Two of these go on the tail of a sliding arm in a bath clamp, one from above and one from below, and carry it in its guide. Datum: the outer face of the arm's tail plate, and the arm's axis.

- Arm: 25 mm square, corners R5. A 6 mm hole, top and bottom, is centred 10 mm from the datum.
- Inside, a nut's flats lie 9 mm from the axis, with 7.5 mm pockets in line with the holes. The part links arm and nut, so that the nut can push the arm open. A 10 mm screw runs on the axis.
- Guide: 28 mm square bore, corners R3.5; total vertical play 0.7 mm.
- Closed, a steel plate stands 3 mm beyond the datum and is to be met softly. A clip on the screw, 18.4 mm across, needs room.
- Load: 4 kN on the lower one, with the arm tilted up to 1.3°, its tail low.
- Wet, greased. 60,000 a year.

One shape serves above and below if each is half a cap, so a single acetal moulding does both. The guide holds them shut once the arm is in.

The wall over the arm is at most 1.15 mm, which leaves the 0.7 mm of play. The inside is crowned lengthwise at 600 mm radius, with its apex 18 mm from the tail, so the tilted arm does not load an edge. The glide is 21 mm long.

An end wall, 2.9 mm thick at the edges of the sides and 2.2 mm at the roof, covers the tail plate and meets the steel plate as a buffer. It is cut away to a 10.7 mm radius about the axis, which clears screw and clip.

A 5 mm peg passes through the arm's hole and about 2.5 mm into the nut's pocket. It stops 6.5 mm from the axis, clear of the screw. It is hollow, with a 1.2 mm wall, so it does not sink the bearing face above it. The mould parts at the edges of the sides.

The part in CadQuery (millimetres):

```python
"""Tail glide. Half a cap for the slider's tail; it stands on the edges of its sides.

The origin is at mid-length: the tail plate's outer face lies at x = 7.5, and the axis of the slider, the brief's arm, at z = -1.65.
"""

from math import radians, tan
import cadquery as cq

JAW_T = 4
U_R = 17  # outside radius of the frame's U-bend, which ends in the brace
U_WIDTH = 2 * U_R
BRACE_X = U_WIDTH - JAW_T  # inner face of the brace, the steel plate that the glides meet
SLIDER = 25
TAIL_T = 4  # a plate closes the tail: it takes the nut's pull, and keeps the tube square where it bears
BUFFER = 3  # closed, the tail glides lie between that plate and the brace
TAIL_X = BRACE_X - BUFFER - TAIL_T  # the tube's inner end
PEG_FROM_TAIL = 6
GLIDE_T = 1.15  # above and below; leaves 0.7 of play before coating
GLIDE_SIDE_T = 1.1
GLIDE_GAP = 0.2  # between a glide and the slider
GLIDE_R = 4  # outside and inside corners, where they stay clear of the tubes' own
SEAT_W = SLIDER + 0.1
SEAT_FLANK = 25  # below its corners a seat opens by this angle
SEAT_CROWN_R = 600  # along the slider, which tilts under load and must not bear on an edge
TAIL_APEX = 18  # of the crown, from the slider's tail
GLIDE_DRAFT = 0.5
SHUT_DRAFT = 4  # where the mould's halves pass each other
TAIL_GLIDE_L = 21
TAIL_GLIDE_H = 12
TAIL_GLIDE_X = BRACE_X - TAIL_GLIDE_L / 2
PEG_D = 5
PEG_L = 6.2
STEM_WALL = 1.2  # of the peg
CLIP = (18.4, 1.9, 0.3)  # push-on ring for a 10 shaft: outside, height, thickness


def trapezoid(width, height, draft):
    """Corners of a trapezoid that stands on its width and narrows upward by the draft on each side."""
    top = width / 2 - height * tan(radians(draft))
    return [(-width / 2, 0), (width / 2, 0), (top, height), (-top, height)]


def drafted_block(length, width, height, radius, end_draft=GLIDE_DRAFT):
    """Stands on z = 0 and narrows upward; its two long top edges are round."""
    ends = cq.Workplane("XZ").polyline(trapezoid(length, height, end_draft)).close().extrude(width, both=True)
    return (
        cq.Workplane("YZ")
        .polyline(trapezoid(width, height, GLIDE_DRAFT))
        .close()
        .extrude(length, both=True)
        .edges("|X and >Z")
        .fillet(radius)
        .intersect(ends)
    )


GLIDE_IN = SLIDER + 2 * GLIDE_GAP
GLIDE_OUT = GLIDE_IN + 2 * GLIDE_SIDE_T
LEAN = 2 * tan(radians(GLIDE_DRAFT))  # width gained for each millimetre of depth


def crowned_room(length, depth, radius, apex):
    """The slider's room in a glide. It stands on z = 0, and its seat comes lowest, to the depth, at x = apex."""
    base = SEAT_CROWN_R + radius
    ring = (
        cq.Workplane("YZ")
        .polyline([(y, base + z) for y, z in trapezoid(SEAT_W - 2 * radius, depth, -SEAT_FLANK)])
        .close()
        .offset2D(radius)
        .revolve(360, (0, 0, 0), (1, 0, 0))
        .translate((apex, 0, depth + SEAT_CROWN_R))
    )
    return drafted_block(length, GLIDE_IN + LEAN * depth, 2 * depth, radius).intersect(ring)


def tail_glide_body():
    return drafted_block(TAIL_GLIDE_L, GLIDE_OUT, TAIL_GLIDE_H, GLIDE_R, SHUT_DRAFT)


seat = TAIL_GLIDE_H - GLIDE_T
room = crowned_room(2 * TAIL_GLIDE_L, seat, GLIDE_R, TAIL_GLIDE_L - TAIL_APEX).translate(
    (-BUFFER + LEAN * seat / 2 - TAIL_GLIDE_L / 2, 0, 0)
)
clip_room = (
    cq.Workplane("YZ", origin=(0, 0, seat - SLIDER / 2))
    .circle(CLIP[0] / 2 + 1.5)  # clears the retaining clip
    .extrude(TAIL_GLIDE_L)
)

peg_tip = cq.Vector(TAIL_X - PEG_FROM_TAIL - TAIL_GLIDE_X, 0, seat + GLIDE_GAP - PEG_L)
peg_tip_r = (PEG_D - LEAN * PEG_L) / 2
peg = cq.Workplane(obj=cq.Solid.makeCone(peg_tip_r, PEG_D / 2, PEG_L, pnt=peg_tip))
bore = cq.Workplane(obj=cq.Solid.makeCone(PEG_D / 2 - STEM_WALL, peg_tip_r - STEM_WALL, PEG_L, pnt=peg_tip))

result = tail_glide_body().cut(room).cut(clip_room).union(peg).cut(bore)
```
